In a four-pole, 125 A contactor this part leads the current from a terminal outside the case to a contact tip inside. There is one at each end of every pole.

- Datum: the pole's middle, at the surface of the moulded deck.
- It lies flush in a bed 18.3 mm wide and 3.04 mm deep, which starts at 9.8 mm and runs out through the case wall at 48.4 mm.
- The tip, 12 mm wide and 10 mm long, sits on top at 17 mm.
- An M4 insert in the bed, at 40.5 mm, holds the part down.
- The cable or bar is bolted at 61 mm with M6 and a 14 mm washer. At a supply end the part carries the nut, whose pressed-in shank is 8.7 mm across. At a load end a bar with its own nut lies beneath.
- Poles are 28 mm apart; keep 10 mm between neighbours.
- 125 A continuous, air at 56 °C.
- 32,000 a year, one design for both ends.

Spacing fixes the width: 28 - 10 = 18 mm. With the bed's 3.04 mm of depth that gives 125 / 54.7 = 2.3 A/mm² in copper. Beside the 4.5 mm hole for the holding screw, 13.5 mm of width is left, and the density rises to 3.0 A/mm². At the terminal's hole part of the current has already passed into the lug or bar.

The piece is flat, so one blanking tool makes all 32,000. Silver plating keeps the bolted joint conducting well when warm.

The bed leaves at most 0.15 mm each side. Its flanks take the torque of the M6 bolt, so a single M4 screw is enough to hold the contact down.

The terminal's hole is 8.7 mm at both ends. At a supply end it grips the nut's shank; at a load end the 14 mm washer spans it. This avoids a second version.

Toward the tip the copper narrows to 14 mm, 1 mm more than the tip on each side. The whole contact is 60 mm long and ends 9 mm beyond the bolt's centre.

CAD program (OpenSCAD, mm):

```openscad
// Fixed contact. z = 0 is its underside, 3.04 mm below the deck's surface.

$fn = 96;

BAR_W = 18;
BAR_T = 3.04;
TIP_W = 12;
CONTACT_NOSE = 10;
CONTACT_NECK = 23;
CONTACT_FLARE = 28;
CONTACT_SCREW_Y = 40.5;
PALM_Y = 61;
CLEARANCE = 4.5;  // M4, ISO 273, medium
PALM_HOLE = 8.7;

eps = 0.01;

function mirrored(points) =
    [for (i = [len(points) - 1 : -1 : 0]) if (points[i][0] != 0) [-points[i][0], points[i][1]]];

// A right-hand run of points and its mirror image.
function both_sides(half) = concat(half, mirrored(half));

// Polygon with its outer and inner corners rounded to r.
module outline(points, r) {
    offset(r = r) offset(delta = -r)
        offset(r = -r) offset(delta = r)
            polygon(points);
}

module hole(y, d) {
    translate([0, y, -eps])
        cylinder(d = d, h = BAR_T + 2 * eps);
}

module contact() {
    plan = [
        [TIP_W / 2 + 1, CONTACT_NOSE],
        [TIP_W / 2 + 1, CONTACT_NECK],
        [BAR_W / 2, CONTACT_FLARE],
        [BAR_W / 2, PALM_Y + BAR_W / 2]
    ];
    difference() {
        linear_extrude(height = BAR_T)
            outline(both_sides(plan), r = 2);
        hole(CONTACT_SCREW_Y, CLEARANCE);
        hole(PALM_Y, PALM_HOLE);
    }
}

contact();
```
